Four of these posts, 12,000 a year, carry the insulating motor mount of a vacuum capacitor 20 mm above its terminal plate, at the corners of a 46 mm square. From the plate's top face, an M4 screw comes up 7 mm into each post, and from the mount at 20 mm an M5 bolt comes down 6 mm, both on the post's axis; the head of another screw, 9 mm across, lies flush in the plate with its centre 11.2 mm from that axis. The motor's 0.5 N m twists the mount about the middle of the square, the posts are live and may reach 125 °C in clean, dry air, and a tool must be able to hold each post while its screws are tightened.

The post needs two threads, a fixed length and flats for a spanner. Hexagon brass bar already has the flats, so it is sawn, faced to 20 mm, drilled and tapped. Brass C360 cuts quickly and takes clean threads, which counts at 12,000 a year. Nickel plating keeps it from tarnishing.

I use 8 mm across flats. That leaves 1.5 mm of wall round the M5 thread, and the corners, 9.2 mm across, clear the neighbouring screw head by about 2 mm.

Both threads are 8.2 mm deep, so neither screw bottoms before it clamps. A 3.3 mm hole joins them, so the lower thread's drill can simply run through.

The load is small. The motor's torque puts 500 / (4 x 32.5) = 3.8 N sideways on each post, and over 20 mm that bends it with less than 2 MPa.

The part in CadQuery (millimetres):

```python
"""Standoff."""

import math

import cadquery as cq

POST_AF = 8
POST_H = 20
POST_TAP, POST_DRILL = 8.2, 10

result = (
    cq.Workplane("XY")
    .polygon(6, POST_AF / math.cos(math.radians(30)))
    .extrude(POST_H)
    .faces("<Z").workplane().hole(3.3)
    .faces("<Z").workplane().hole(4, POST_TAP)
    .faces(">Z").workplane().hole(4.2, POST_DRILL)
    .faces(">Z").workplane().hole(5, POST_TAP)
)
```
